In a wafer rinse dryer, each chamber drains through a flat polypropylene box. A resistivity cell in it shows when the rinse is clean, and must stay under water between rinses. Design the barrier that holds this water back.

- Box inside: 170 mm long, 71 deep, 174 high. Lengths below run from the cell's wall, heights from the floor.
- Cell: 13 mm across, 37 high, reaching 58 into the box.
- Inlet: bore 28 mm, at length 37, height 84.
- Outlet: bore 36 mm, at length 147, height 23.
- Floor, back and front have grooves for the barrier, 6.4 mm wide and 2 deep, centred at length 92.
- Up to 8 l/min of deionized water must pass without backing up into the inlet.
- 120 a year.

Two heights bound the crest. The cell's top lies at 37 + 6.5 = 43.5 mm, and the inlet's bore begins at 84 - 14 = 70 mm. I put the crest at 56 mm, so still water covers the cell by 12.5 mm.

At 8 l/min the water rises over the crest by (0.000133 / (1.84 x 0.071))^(2/3) = 0.010 m. It then stands at 66 mm, still 4 mm below the inlet.

The piece is a plain strip, 58 x 75 x 6 mm. Of this, 2 mm sits in the groove of the floor and 2 mm in each side groove, which hold it in place for welding. As the box is built now, only the floor and front edges can be welded: the back, with the inlet and outlet, closes the box last and hides the third. Unwelded, that edge has 0.2 mm play on each side, and the water would seep past it between rinses until the cell is dry. So I ask the box's designer to let the end wall opposite the cell close the box instead. That wall sits 2 mm deep in a groove of the back, so to slide in from the end it needs this groove widened outward, from 6.4 to 13 mm. Through the open end a hot-gas nozzle reaches all three edges, 75 mm in, and all three are welded over their whole length. The rod also fills both lower corners, or water would creep round the weld along the floor's seams. The box doesn't have this change yet: until it does, the back edge stays unwelded, and the cell can run dry between rinses. Silicone in the groove would not do, as it doesn't bond to polypropylene. Water behind it pushes with only about 1 N, so 6 mm is ample.

It is polypropylene because it is welded to a polypropylene box. A router cuts the outline from sheet; with no holes to clamp through, the sheet is taped down.

The part in build123d (millimetres):

```python
"""Weir, drawn lying flat: x runs down from the middle of its height, y from the inner face of the box's back to the front, z through its thickness."""

from build123d import *

BOX = (188, 77, 186)
BOX_T = 6
WEIR_H = 56
BOX_STEP = 2


def block(x, y, z, mode=Mode.ADD):
    """A box between limits."""
    with Locations(tuple(sum(span) / 2 for span in (x, y, z))):
        Box(*(abs(b - a) for a, b in (x, y, z)), mode=mode)


length = WEIR_H + BOX_STEP
t = BOX_T

with BuildPart() as part:
    block((-length / 2, length / 2), (-BOX_STEP, BOX[1] - BOX_T + BOX_STEP), (0, t))

result = part.part
```
